A potentiometer tells a servo where its output stands, and this piece joins the two. Any angular play here becomes a position error. In the output gear's lower end is a D-shaped socket: 4.4 mm across, 3.0 mm deep, its flat 1.7 mm from the axis, with 0.8 mm radii at the flat's ends. The potentiometer's shaft is 2.0 mm across with a flat 0.5 mm from the axis on the same side, and it comes 2.7 mm into the socket from below. It is pushed in at assembly and must stay free to slide along. The piece stays in the gear and only has to turn the potentiometer. It must not go together the wrong way round. Quantity: 30,000 a year.

One D inside another fits at one angle only, so the neutral can't be assembled half a turn out. But the D also lets the coupler in upside down, and with a cone at one end only, the potentiometer's shaft could then meet the square ends of the ribs with nothing to guide it. So both ends have the taper and the cone described below, and either may go in first. To remove play, both fits are made by ribs that give. Outside, rounded flutes 0.2 mm deep leave narrow ribs that stand 0.04 mm into the socket's wall and hold the coupler there. Inside, four small ribs are to stand only 0.015 mm into the shaft once the coupler is in the gear: two on its round side and two on its flat. They are there to take up the play but let the shaft slide. The wall under the flutes gives more than the outer ribs do, so the press into the gear closes the bore by 0.02 to 0.03 mm a side; inner ribs moulded to stand 0.015 mm into the shaft would then stand about 0.04 mm into it, and grip it. So they are 0.025 mm lower, which leaves them 0.01 mm clear of the shaft while the coupler is loose, and 0.01 to 0.02 mm into it in the gear. Moulding scatter can be as large as the 0.015 mm wanted in the gear, so the mould's core is then corrected on couplers pressed into gears, until the shaft slides without play.

Acetal suits this because it slides on metal without grease, and its ribs yield without cracking. The piece is moulded, 3.0 mm long like the socket, with about 0.95 mm of wall under the flutes. At each end 0.55 mm tapers to lead it into the socket, which leaves the outer ribs 1.9 mm long at their full height. A cone at each mouth, 2.6 mm wide, guides the potentiometer's shaft in.

CAD program (CadQuery, mm):

```python
"""Coupler. A D inside a D, so it fits at one angle only, with either end first. Crush ribs take up the play; the inner ones let the potentiometer's shaft slide along."""

import cadquery as cq

SLIP = 0.05  # a side, between the bore and the potentiometer's shaft
SOCKET_D, SOCKET_FLAT, SOCKET_R, SOCKET_DEPTH = 4.4, 1.7, 0.8, 3.0  # the coupler's D-shaped socket
CRUSH, SLIDE_CRUSH, CRUSH_R = 0.04, 0.015, 0.25  # how far a rib stands into what it grips, or slides on; its radius
CLOSING = 0.025  # a side, by which the press into the gear closes the bore; the inner ribs are so much lower
FLUTE_R, FLUTE_DEPTH, FLUTE_PITCH = 0.8, 0.2, 36  # the flutes between the coupler's outer ribs
POT_SHAFT = 2.0
POT_FLAT = 1.5


def flatted(diameter, flat, corner=0.0):
    """A round bar with a flat on +x, so far from its centre."""
    beyond = cq.Workplane("XY", origin=(flat, 0, 0)).box(diameter, 2 * diameter, SOCKET_DEPTH, centered=(False, True, False))
    bar = cq.Workplane("XY").circle(diameter / 2).extrude(SOCKET_DEPTH).cut(beyond)
    if corner:
        bar = bar.edges("|Z").fillet(corner)
    return bar


def turned(*profile):
    """A solid of revolution about z, from (radius, z) corners."""
    return cq.Workplane("XZ").polyline(profile).close().revolve(360, (0, 0, 0), (0, 1, 0))


flat = POT_FLAT - POT_SHAFT / 2

flutes = (
    cq.Workplane("XY")
    .polarArray(SOCKET_D / 2 - FLUTE_DEPTH + FLUTE_R, 2 * FLUTE_PITCH, 6 * FLUTE_PITCH, 7)
    .circle(FLUTE_R)
    .extrude(SOCKET_DEPTH)
)
flat_flute = cq.Workplane("XY").center(SOCKET_FLAT - FLUTE_DEPTH + FLUTE_R, 0).circle(FLUTE_R).extrude(SOCKET_DEPTH)

round_ribs = (
    cq.Workplane("XY")
    .polarArray(POT_SHAFT / 2 - SLIDE_CRUSH + CLOSING + CRUSH_R, 135, 90, 2)
    .circle(CRUSH_R)
    .extrude(SOCKET_DEPTH)
)
flat_ribs = (
    cq.Workplane("XY")
    .pushPoints([(flat - SLIDE_CRUSH + CLOSING + CRUSH_R, side * POT_SHAFT / 4) for side in (-1, 1)])
    .circle(CRUSH_R)
    .extrude(SOCKET_DEPTH)
)
bore = flatted(POT_SHAFT + 2 * SLIP, flat + SLIP).cut(round_ribs).cut(flat_ribs)

# taper and cone are the same at both ends, so that either may go in first
taper = turned((0, 0), (SOCKET_FLAT - 0.1, 0), (SOCKET_D / 2 + 0.1, 0.6), (SOCKET_D / 2 + 0.1, SOCKET_DEPTH - 0.6), (SOCKET_FLAT - 0.1, SOCKET_DEPTH), (0, SOCKET_DEPTH))
cone = turned((0, 0), (POT_SHAFT / 2 + 0.3, 0), (flat - 0.1, 0.9), (0, 0.9))

result = (
    flatted(SOCKET_D + 2 * CRUSH, SOCKET_FLAT + CRUSH, SOCKET_R + CRUSH)
    .cut(flutes)
    .cut(flat_flute)
    .cut(bore)
    .intersect(taper)
    .cut(cone)
    .cut(cone.mirror("XY", (0, 0, SOCKET_DEPTH / 2)))
)
```
